Please design the threaded air connection for a pressed steel brake chamber shell. Two go on each chamber, 200,000 a year.

The shell is 3 mm thick, with a 19 mm hole in a nearly flat pad about 23 mm wide; take the pad as zero. A hose fitting with an M16 x 1.5 thread screws in from outside. On the port not in use, a 10 mm long taper plug goes in instead, sunk 2 mm below the end. Air at up to 10.3 bar must not leak between this part and the shell, and the way through must be at least 9 mm.

Inside the shell a rubber diaphragm lies close by, so nothing may stand through the hole. Outside, stay within 17 mm of the hole's axis and 30 mm of the pad. Expect road salt and -40 to 79 °C.

An airtight joint on a small flat suggests a projection weld all round. The boss is C10C, a soft steel that cold forms and welds well. Its foot carries a ring 0.8 mm high and 20.5 mm in mean diameter, which melts into one closed seam.

The foot's neck is 22 mm across to stay on the 23 mm pad, and the body then widens to 25 mm, leaving 4.5 mm of wall round the thread. An 18.6 mm pilot centres the boss in the 19 mm hole. It is 2 mm long, and 2.8 mm deep in the shell once the ring has melted, so it stays inside the 3 mm sheet.

The M16 x 1.5 thread runs right through, 2 mm or so inside the weld ring, and has a 0.5 mm lead-in. The 17 mm body takes the sunk plug with room to spare. A shallow groove runs round it 3 mm from the end.

The model, in OpenSCAD:

```openscad
// Port boss.

$fn = 96;

PORT_D = 16;
PORT_CHAMFER = 0.5;
BOSS_D = 25;
BOSS_L = 17;
BOSS_CHAMFER = 1;
NECK_D = 22;
NECK_L = 4;
GROOVE_AT = 3;
GROOVE_W = 0.8;
GROOVE_DEPTH = 0.4;
PILOT_D = 18.6;
PILOT_L = 2;
WELD_H = 0.8;
WELD_FOOT = 1.5;
WELD_CREST = 0.5;
BOSS_WELD_R = (NECK_D - WELD_FOOT) / 2;

// The [r, z] of a ring projection, from its inner foot outward. Its crest is at z = 0, and its piece lies toward way.
function weld_ring(r, way) = [
    [r - WELD_FOOT / 2, way * WELD_H],
    [r - WELD_CREST / 2, 0],
    [r + WELD_CREST / 2, 0],
    [r + WELD_FOOT / 2, way * WELD_H],
];

section = [
    [PORT_D / 2, -PILOT_L],
    [PILOT_D / 2, -PILOT_L],
    [PILOT_D / 2, WELD_H],
    each weld_ring(BOSS_WELD_R, 1),
    [NECK_D / 2, NECK_L - 1],
    [BOSS_D / 2, NECK_L],
    [BOSS_D / 2, BOSS_L - GROOVE_AT - GROOVE_W / 2],
    [BOSS_D / 2 - GROOVE_DEPTH, BOSS_L - GROOVE_AT - GROOVE_W / 2],
    [BOSS_D / 2 - GROOVE_DEPTH, BOSS_L - GROOVE_AT + GROOVE_W / 2],
    [BOSS_D / 2, BOSS_L - GROOVE_AT + GROOVE_W / 2],
    [BOSS_D / 2, BOSS_L - BOSS_CHAMFER],
    [BOSS_D / 2 - BOSS_CHAMFER, BOSS_L],
    [PORT_D / 2 + PORT_CHAMFER, BOSS_L],
    [PORT_D / 2, BOSS_L - PORT_CHAMFER],
];

module boss() {
    rotate_extrude()
        polygon(section);
}

boss();
```
